This arm carries one rotor out from the side of a drone, with its leads inside. Measure x from the aircraft's middle along the arm's axis.

- Root: a joiner's shoulder at x 40, then its hollow spigot, 17.8 mm in diameter, to x 92.
- Two clamps, bored 20 mm and 10 mm wide, at x 55 and 86. An M3 screw in the top of each pegs the arm.
- A support bored 20.2 mm from x 96 to 112.
- The motor mount clamps 20 mm from x 558 to 590, with a peg screw on top at x 574; end the arm at 591, where the mount's open cage begins.

The rotor's axis is at x 636. It lifts 90 N at most and twists the arm sideways with 3.4 N m. Two 4 mm leads and one of 2 mm leave downward, ahead of the mount, through an edge guard made for a round-ended opening of 34 by 13 mm. We need 24 a year.

Every clamp is bored 20 mm and the spigot is 17.8, so the arm is a 20 by 1 mm tube, 551 mm long, from the shoulder to the cage. I saw it from drawn 7075.

It is bent most where the spigot ends, just outside the second clamp. There 90 N x 0.544 m = 49 N m acts on 270 mm³, which gives 181 MPa, well under half the yield strength.

The slot for the leads removes wall from the underside, the side in tension, so it belongs far out. I centre it at x 504, 132 mm from the rotor. Its inner end sees only 13 N m, about 100 MPa on the section that remains, and the leads still have 37 mm to bend before the mount.

Three 3.2 mm holes on top take the tips of the peg screws. They keep the rotor upright and stop the arm creeping out. The two at the root lie where the spigot fills the tube and shares the moment.

CAD program (FreeCAD, mm):

```python
"""Side arm."""

import FreeCAD as App
import Part
from FreeCAD import Vector

SIDE_REACH = 636
ARM_D, ARM_WALL, PEG_HOLE = 20, 1, 3.2
ARM_SLOT, ARM_EXIT = (34, 13), -132  # the slot where the leads leave: size, and place from the rotor
SIDE_ROOT, ROOT_CLAMPS = 40, (-86, -55, -24, 24, 55, 86)
MOUNT_IN = -78
MOUNT_STEP = -45
CAP_L = 32
CAP_X = MOUNT_IN + CAP_L / 2
X = Vector(1, 0, 0)
Z = Vector(0, 0, 1)


def drill(part, holes):
    """Cuts these holes in the part that is being built."""
    for at, along, d, depth in holes:
        # each cutter starts 1 mm outside the surface
        part = part.cut(Part.makeCylinder(d / 2, depth + 1, at - along, along))
    return part


def arm_holes(reach, pegs=()):
    """The tip of a screw in each upper hole clocks the tube in its clamp."""
    return [(Vector(u, 0, ARM_D / 2), -Z, PEG_HOLE, 3) for u in (*pegs, reach + CAP_X)]


def slot_face(u, length, width):
    r = width / 2
    a = length / 2 - r
    return Part.Face(Part.Wire([
        Part.LineSegment(Vector(u - a, -r, 0), Vector(u + a, -r, 0)).toShape(),
        Part.Arc(Vector(u + a, -r, 0), Vector(u + a + r, 0, 0), Vector(u + a, r, 0)).toShape(),
        Part.LineSegment(Vector(u + a, r, 0), Vector(u - a, r, 0)).toShape(),
        Part.Arc(Vector(u - a, r, 0), Vector(u - a - r, 0, 0), Vector(u - a, -r, 0)).toShape(),
    ]))


def arm(span, slots, holes):
    start, length = Vector(span[0], 0, 0), span[1] - span[0]
    part = Part.makeCylinder(ARM_D / 2, length, start, X)
    part = part.cut(Part.makeCylinder(ARM_D / 2 - ARM_WALL, length, start, X))
    part.rotate(Vector(0, 0, 0), X, 90)  # keeps the tube's seam clear of the holes and the slot
    for u in slots:
        part = part.cut(slot_face(u, *ARM_SLOT).extrude(Z * -ARM_D))
    return drill(part, holes)


SIDE_ARM = (SIDE_ROOT, SIDE_REACH + MOUNT_STEP), (SIDE_REACH + ARM_EXIT,), arm_holes(SIDE_REACH, pegs=[x for x in ROOT_CLAMPS if x > SIDE_ROOT])

result = arm(*SIDE_ARM)
Part.show(result)
```
